- The glowing ring in each ear of a toy robot; 200,000 a year.
- Datum: the ear's axis, z outward from the head's side.
- Ear: a black disc, crowned to z 7.8 in the middle, with two half-ring windows between diameters 32 and 42. Bridges 2.8 wide part them along the x axis. Inside, its front wall is at about z 5. A rib 1.9 thick runs under both bridges, right across, down to z -0.9.
- Lamp board: front face at z -5, with eight lamps in a circle below the windows. The x axis and the line square to it are free of lamps.
- The ring should glow evenly, sit flush, and not fall in or out when pressed.
- No glue and no screws of its own.

Two windows suggest two lenses, but one part is quicker to fit. The difficulty is the ear's rib, which cuts right across. So the halves join below it: at each bridge a yoke 5 wide straddles the rib with a slot of 2.3, and closes underneath.

The lenses stand 0.1 clear of the windows' edges, and their fronts follow the ear's crown. Behind them a flange 1.2 thick is wider than the windows, inside and outside, so nothing can come out forward.

The yokes and two posts of 2.4 reach back to the lamp board. Once the board is screwed in, the ring is trapped, and a finger's push goes through those four feet.

Milky polystyrene spreads the light of eight separate lamps, and the flange stays nearly 9 mm from the board so that their cones overlap. It is moulded in one shot along z.

The glow is not yet even. Eight lamps on a circle of 37 are 14 apart, so the light that reaches the flange over a lamp is about 1.7 times that midway between two. The lamp board needs twelve, 9.6 apart, which brings this down to about 1.2 and can leave the same two lines free for the feet.

CAD program (CadQuery, mm):

```python
"""Ear ring."""

from math import radians, tan
import cadquery as cq

RIB_DRAFT = 0.6
EAR_R = 27.5
EAR_H = 7.8
EAR_CROWN = 1.3
RING_R = 21
RING_IN = 16
RING_BRIDGE = 2.8
SPIGOT_R = 24
EAR_BOARD_Z = -5
RING_Z = (3.7, 4.9)
EAR_RIB_Z = -0.9
EAR_RIB_T = 1.9
RING_YOKE_W = 5


def post(at, d, root, tip):
    """A boss, pin or cored hole along z, of diameter d at its tip."""
    height = abs(tip - root)
    direction = cq.Vector(0, 0, 1 if tip > root else -1)
    root_r = d / 2 + height * tan(radians(RIB_DRAFT))
    return cq.Workplane(obj=cq.Solid.makeCone(root_r, d / 2, height, cq.Vector(*at, root), direction))


def rib(x0, x1, y0, y1, root, tip):
    """A rib or cored slot along z, with these sizes at its tip."""
    height = abs(tip - root)
    grow = height * tan(radians(RIB_DRAFT))
    plane = cq.Plane(
        origin=((x0 + x1) / 2, (y0 + y1) / 2, root),
        xDir=(1, 0, 0),
        normal=(0, 0, 1 if tip > root else -1),
    )
    return (
        cq.Workplane(plane)
        .rect(abs(x1 - x0) + 2 * grow, abs(y1 - y0) + 2 * grow)
        .extrude(height, taper=RIB_DRAFT)
    )


def ear_crown():
    """The sphere that the ear's domed top lies on."""
    step = RING_R + 1.6
    radius = (step ** 2 + EAR_CROWN ** 2) / (2 * EAR_CROWN)
    return cq.Workplane("XY", origin=(0, 0, EAR_H - radius)).sphere(radius)


def ring_arcs(z0, z1, play=0):
    """The two halves of an ear's light, between its bridges."""
    arcs = post((0, 0), 2 * (RING_R - play), z0, z1).cut(post((0, 0), 2 * (RING_IN + play), z1, z0))
    return arcs.cut(rib(-EAR_R, EAR_R, -RING_BRIDGE / 2 - play, RING_BRIDGE / 2 + play, z1, z0))


def ear_rib(play=0):
    """The ear's rib, which runs under both bridges. With play, it is the slot that clears the rib."""
    return rib(0.5 - SPIGOT_R, SPIGOT_R - 0.5, -EAR_RIB_T / 2 - play, EAR_RIB_T / 2 + play, EAR_H - 0.5, EAR_RIB_Z - play)


foot = EAR_BOARD_Z + 0.03  # its yokes and two posts stand on the board
ring = (
    cq.Workplane("XY", origin=(0, 0, RING_Z[0]))
    .circle(RING_R + 0.6)
    .circle(RING_IN - 1)
    .extrude(RING_Z[1] - RING_Z[0])
    .union(ring_arcs(RING_Z[1], EAR_H, 0.1).intersect(ear_crown()))
)
for s in (1, -1):
    ring = ring.union(rib(s * RING_IN, s * (RING_R - 1), -RING_YOKE_W / 2, RING_YOKE_W / 2, RING_Z[0], foot))
    ring = ring.union(post((0, s * (RING_IN + 2)), 2.4, RING_Z[0], foot))

result = ring.cut(ear_rib(0.2))
```
